When a wheeled conveyor docks, a folded shelf at its rear finds a pin on the machine it serves. We need the member that holds this shelf between the two rear legs.

Requirements:
- The legs' facing sides are flat and 397 mm apart; the member is welded between them.
- The shelf's vertical apron lies flat against it and is held by two M8 bolts, 285 mm apart and level, placed evenly about mid-span.
- The shelf must be adjustable in height by 6 mm up and down.
- Two people may push the trolley against the pin with 500 N, level, 49 mm above the bolts.
- It is hosed daily with food-plant cleaners.
- Yearly need: 10.

A flat bar does all of this: the apron needs a flat face, and the bolts need access from behind. I cut it by laser from 8 mm 304 sheet, 397 × 55 mm, with the slots in the same cut.

Each bolt sits in an upright slot 9 mm wide, with 14 mm between its end centres. That gives 7 mm up and down, a little over what is asked.

The push puts 250 N on each bolt, 56 mm from the weld. Taken as simply supported, that is 14 N m. The slot is 23 mm high, which leaves 32 mm of the bar's height, so the stress is 14,000/(32 × 8²/6) = 41 MPa. The push also acts 49 mm above the bolts and twists the bar, which adds about 25 MPa of shear beside the slot. Both are low for 304.

The part in CadQuery (millimetres):

```python
"""Dock bar."""

import cadquery as cq

LEG = 80
LEG_Y = 260
SHORT_Y = 217
BACK_SPAN = LEG_Y + SHORT_Y - LEG
DOCK_BAR_T = 8
DOCK_BAR_H = 55
DOCK_PITCH = 285
DOCK_SLOT = 14
CLEAR = {4: 4.5, 5: 5.5, 6: 6.6, 8: 9}  # clearance holes

result = (
    cq.Workplane("XY")
    .rect(BACK_SPAN, DOCK_BAR_H)
    .extrude(DOCK_BAR_T)
    .pushPoints([(-DOCK_PITCH / 2, 0), (DOCK_PITCH / 2, 0)])
    .slot2D(DOCK_SLOT + CLEAR[8], CLEAR[8], 90)
    .cutBlind(DOCK_BAR_T)
)
```
